Between the two side plates of a robot's wheel unit, 14 mm apart, five gears of 34 mm tip diameter turn at (0, 0), (32, 0), (64, 0), (95.2, 7.2) and (126.4, 14.4) mm, and a case must keep grit out of them; four are needed a year. It must also enclose four spacers of 6 mm diameter at (16, ±14.8), (107.5, 25.2) and (83.4, −12.8), and three screw heads of 5.7 mm diameter on a 31 mm circle round (127.9, 7.6). The plates' edges run 21 mm from the gears' axes and 22 mm from that last point; the plates are to take all blows and the spacers all clamping.

With the plates as lids, the case needs no floor or cover: it is a ring that follows the gears. It carries no load, so a 1.6 mm wall of PETG will do. It prints flat on one edge without supports, and a brim holds the thin wall down.

The outside lies 1.5 mm behind the plates' edges, out of reach of blows. That puts the inside 17.9 mm from the gears' axes, 0.9 mm off the tips. Round the screw heads it widens to 18.9 mm.

The ring has no screws of its own. The spacers touch it almost from within, with 0.15 to 0.2 mm of play, and so hold it crosswise. Lengthwise they don't: a plain ring can slide the 0.9 mm to the gears' tips, and the teeth then rub on it. So it has two ribs on its inside, over its full height, one on each side of the spacer at (16, 14.8): 1.6 mm wide, 3 mm deep and 6.4 mm apart, which leaves the spacer 0.2 mm on each side and the gears' tips 1.6 mm. At 13.8 mm high it leaves 0.2 mm between the plates, so that they clamp on the spacers and not on the print.

CAD program (build123d, mm):

```python
"""Gear case. The first gear's axis is at x = -18, y = 0; z = 0 lies midway between the plates."""

import math
from build123d import *

WHEEL_PITCH, CLIMB = 64, 13  # the outer wheel is raised by this angle
MIDDLE = Vector(46, 0)
ALONG = Vector(1, 0).rotate(Axis.Z, CLIMB)
ACROSS = ALONG.rotate(Axis.Z, 90)
INNER, OUTER = MIDDLE - Vector(WHEEL_PITCH, 0), MIDDLE + ALONG * WHEEL_PITCH
POD_GAP = 14
BAND_R = 21
NOSE_R = 22
HOLLOW_R = 10
CASE_WALL, CASE_SUNK = 1.6, 1.5
IDLER_PIN_L = POD_GAP - 0.2
MOTOR_OFF = 7
MOTOR_AT = OUTER - ACROSS * MOTOR_OFF
SPACER_D, SPACER_X = 6, INNER.X + WHEEL_PITCH / 4
RIB_DEEP, RIB_PLAY = 3, 0.2  # two ribs take this spacer between them, so that the ring can't slide to the gears


def polar(radius, degrees):
    return Vector(radius, 0).rotate(Axis.Z, degrees)


def belt_outline(*circles):
    """What a belt encloses that runs anticlockwise round (centre, radius); a negative radius is a hollow corner."""
    circles = [(Vector(c), r) for c, r in circles]
    pairs = list(zip(circles, circles[1:] + circles[:1]))
    normals = [math.degrees(math.atan2((q - p).Y, (q - p).X) - math.acos((r - s) / (q - p).length)) for (p, r), (q, s) in pairs]
    with BuildSketch() as outline:
        with BuildLine():
            for ((p, r), (q, s)), a, b in zip(pairs, normals, normals[1:] + normals[:1]):
                turn = (b - a) % 360 if s > 0 else -((a - b) % 360)
                Line(p + polar(r, a), q + polar(s, a))
                ThreePointArc(q + polar(s, a), q + polar(s, a + turn / 2), q + polar(s, b))
        make_face()
    return outline.sketch


def case_outline(inset):
    hollow = MIDDLE + polar((BAND_R + HOLLOW_R) / math.cos(math.radians(CLIMB / 2)), 90 + CLIMB / 2)
    return belt_outline((INNER, BAND_R - inset), (MIDDLE, BAND_R - inset), (MOTOR_AT, NOSE_R - inset), (OUTER, BAND_R - inset), (hollow, -HOLLOW_R - inset))


with BuildPart() as case:
    extrude(case_outline(CASE_SUNK), amount=IDLER_PIN_L / 2, both=True)
    extrude(case_outline(CASE_SUNK + CASE_WALL), amount=POD_GAP, both=True, mode=Mode.SUBTRACT)
    with Locations(*[(SPACER_X + k * (SPACER_D / 2 + RIB_PLAY + CASE_WALL / 2), BAND_R - CASE_SUNK - CASE_WALL / 2) for k in (-1, 1)]):
        Box(CASE_WALL, RIB_DEEP + CASE_WALL / 2, IDLER_PIN_L, align=(Align.CENTER, Align.MAX, Align.CENTER))  # ribs, rooted in the wall

result = case.part
```
